Through a slot in a robot's shoulder covers one sees the bare drive. A dark sleeve shall hide it.

Datum: the drive's output face, z along its axis and away from the motor; x away from the chest, mm.
- The drive: a gear ring 92 across from z -11 to -40, a motor flange of the same width to z -45, then a motor 76 across to z -97.5. The sleeve may sit on the gear ring, which stands still.
- The covers turn round it through 165°, with 51.5 inside radius.
- The slot shows z -87 to 1. A bracket already hides everything ahead of z -11.
- Two cables, 5 and 2.5 thick, come in from the chest, 59 from the axis at z -51, and pass along the motor on that side, their centres 47 to 44 from the axis, between z -62 and -80.
- It slides on from the motor's end.
- No load; indoors. One in each shoulder, 60 a year.

Between the gear ring and the turning covers there are 5.5 mm of radius. The sleeve fills most of it: 50.5 mm outside, which leaves 1 mm to the covers.

Its front 29 mm is a collar with a bore of 92.3 mm, so it slides over the gear ring with 0.15 mm all round and can be glued there. Countersunk M3 screws would fit in the collar's 4.35 mm, but they would need threads cut into the side of the gear ring, and without a load glue is enough. Behind the gear the motor is much thinner, and the sleeve runs on as a 2 mm wall to z -91.5, past the end of the slot.

On the chest side it is cut flat at x -35. There the cables come in from 59 to 47 mm from the axis, and so pass right through the place of a closed ring's wall, at 48.5 to 50.5 mm. The sleeve is therefore a C, which covers the drive everywhere but on the side toward the chest.

It prints in PA12 powder. A thin open sleeve with a thick collar needs no tool, and its fit can be adjusted in the file.

The model, in build123d:

```python
"""Shoulder insert."""

import math
from functools import cache
from typing import NamedTuple
from build123d import *

WALL = 2.5  # printed covers


class Module(NamedTuple):
    """One size of joint module. Its frame: the output face on z = 0, looking up; the motor below."""

    size: int  # of the strain wave gear
    ratio: int
    rated: int
    peak: int
    speed: int
    d: int  # gear housing
    length: int
    pcd: int
    screw: float
    nose_d: int  # pilot round the crossed roller bearing
    nose: int
    out_d: int
    out_pcd: int
    out_screw: int
    pilot: int  # recess in the output
    bore: int  # for cables
    body_d: int  # motor housing
    flange: int
    stator_d: int
    stack: int
    winding: float
    gap_d: int
    rotor_bore: int
    torque: float
    bearing: tuple
    brake: int
    coil: int  # the brake's watts while it opens
    board_d: int
    post_pcd: int
    cup: float = 0  # the flexspline's length, where it begins inside the nose
    teeth: int = 8  # width of the gear's teeth
    nest: float = 0  # how far the rear bearing reaches in under the winding
    discs: int = 1  # of the brake
    kind: str = ""  # S is slim, and W has the wide output bearing

    @property
    def tag(self):
        return f"{self.size}{self.kind}"

    @property
    def wide(self):
        return self.kind == "W"

    @property
    def heavy(self):
        """The ankle's size: its cup is wider than its motor, and twelve screws pass through both to the link."""
        return self.size == 40

    @property
    def spigot_d(self):
        """Where the motor housing centres in the gear's ring."""
        return HEAVY_SPIGOT if self.heavy else self.body_d

    @property
    def seat(self):
        return -OUTPUT_PROUD - self.nose

    @property
    def back(self):
        return self.seat - self.length

    @property
    def mouth(self):
        return self.back + SPIGOT + 0.2

    @property
    def root(self):
        """The closed end of the flexspline's cup."""
        return self.mouth + self.cup if self.cup else self.seat - 0.6

    @property
    def shield(self):
        return self.back + SHIELD_GAP

    @property
    def wave(self):
        """Where the wave generator's hub begins, ahead of the front bearing and its lip."""
        return self.shield + self.bearing[2] + LIP + SHIELD_GAP

    @property
    def ring_d(self):
        return ENCODER[self.board_d][0]

    @property
    def stack_top(self):
        return self.back - self.winding

    @property
    def stack_bottom(self):
        return self.stack_top - self.stack

    @property
    def wall(self):
        return self.stack_bottom - self.winding - 1

    @property
    def race(self):
        """The shoulder of the rear bearing."""
        return self.wall - 1 + self.nest

    @property
    def tail(self):
        return self.race - self.bearing[2]

    @property
    def board(self):
        return self.tail - self.brake - STANDOFF

    @property
    def end(self):
        return self.board - BOARD - BOARD_ROOM - END_WALL

    @property
    def dowel(self):
        return self.out_screw - 1

    @property
    def rear_dowel(self):
        """How far the ring's dowel stands out behind the housing's flange: only the arm's sizes are also held from there."""
        return self.screw if self.size in (17, 20, 25) else 0

    @property
    def keeper(self):
        """The three screws between motor and gear: in the sizes that a link holds from behind, they are smaller and countersunk."""
        return {17: 2.5, 20: 2.5, 25: 3}.get(self.size, self.screw)

    @property
    def wire(self):
        """Outside of a phase lead: 0.5 mm2 for the small motors, 1.5 mm2 for the large."""
        return WIRE if self.board_d < 60 else 1.9


OUTPUT_PROUD = 1
SPIGOT = 2
STANDOFF = 5
BOARD = 1.6
BOARD_ROOM = 5.4
END_WALL = 1.5
SHIELD_GAP = 0.5
LIP = 1
ENCODER = {49: (29, 11.24, 1.28), 70: (34.5, 13.48, 1.5)}
WIRE = 1.3
M25 = Module(25, 160, 87, 204, 140, 92, 29, 84, 4, 73, 10, 62, 50, 5, 36, 16, 76, 5, 70, 18, 4, 51, 40, 1.25, (25, 37, 7), 9, 11, 70, 60)
HEAVY_SPIGOT = 106
SHOULDER_R = 54
ADD = Mode.ADD
CUT = Mode.SUBTRACT
FAR = 900


def across(axis, at=0):
    """The sketch plane square to an axis: (y, z) across x, (x, z) across y, (x, y) across z."""
    return {"x": Plane.YZ.offset(at), "y": Plane.XZ.offset(-at), "z": Plane.XY.offset(at)}[axis]


def belt(discs, inset=0):
    """The face inside a belt that runs anticlockwise round discs (u, v, radius)."""
    discs = [(Vector(u, v), r - inset) for u, v, r in discs]
    runs = [math.atan2((b - a).Y, (b - a).X) + math.asin((p - q) / (b - a).length) for (a, p), (b, q) in zip(discs, discs[1:] + discs[:1])]
    edges = []
    for k, (centre, r) in enumerate(discs):
        def rim(angle, centre=centre, r=r):
            return centre + Vector(math.sin(angle), -math.cos(angle)) * r
        turn = (runs[k] - runs[k - 1]) % math.tau - (math.tau if r < 0 else 0)
        if r:
            edges.append(Edge.make_three_point_arc(rim(runs[k - 1]), rim(runs[k - 1] + turn / 2), rim(runs[k])))
        edges.append(Edge.make_line(rim(runs[k]), rim(runs[k], *discs[(k + 1) % len(discs)])))
    return Face(Wire(edges))


def outline(points, inset=0):
    """The face inside a polygon of corners (u, v) or (u, v, radius)."""
    if sum(a[0] * b[1] - a[1] * b[0] for a, b in zip(points, points[1:] + points[:1])) < 0:
        points = points[::-1]
    discs = []
    for before, here, after in zip(points[-1:] + points, points, points[1:] + points[:1]):
        a, b = (Vector(*here[:2]) - Vector(*before[:2])).normalized(), (Vector(*after[:2]) - Vector(*here[:2])).normalized()
        way = math.copysign(1, a.cross(b).Z)
        r = way * max(here[2] - way * inset, 0.5) if len(here) > 2 else 0
        centre = Vector(*here[:2]) + Vector(-a.Y - b.Y, a.X + b.X) * ((r + inset) / (1 + a.dot(b)))
        discs.append((centre.X, centre.Y, r))
    return belt(discs)


def rectangle(u0, u1, v0, v1, r=0, inset=0):
    return outline([(u, v, r) if r else (u, v) for u, v in ((u0, v0), (u1, v0), (u1, v1), (u0, v1))], inset)


def prism(sketch, axis, start=-FAR, end=FAR, mode=ADD):
    """Extrudes one sketch or several along an axis, from start to end."""
    faces = [across(axis, start) * f for s in (sketch if isinstance(sketch, list) else [sketch]) for f in s.faces()]
    return extrude(faces, amount=end - start, dir=[axis == a for a in "xyz"], mode=mode)


def spin(section, places=(Location(),), mode=ADD):
    """Revolves a section of corners (radius, z) about the z axis of each place."""
    solid = Solid.revolve(Plane.XZ * outline(section), 360, Axis.Z)
    return add([place * solid for place in places], mode=mode)


@cache
def make_shoulder_insert():
    """The dark sleeve on the roll module that shows through the shoulder's slot; built in that module's frame."""
    r = SHOULDER_R - WALL - 1
    with BuildPart() as insert:
        spin([(M25.d / 2 + 0.15, M25.seat), (r, M25.seat), (r, M25.end + 6), (r - 2, M25.end + 6), (r - 2, M25.back), (M25.d / 2 + 0.15, M25.back)])
        prism(rectangle(-FAR, -35, -FAR, FAR), "z", mode=CUT)
    return insert.part


result = make_shoulder_insert()
```
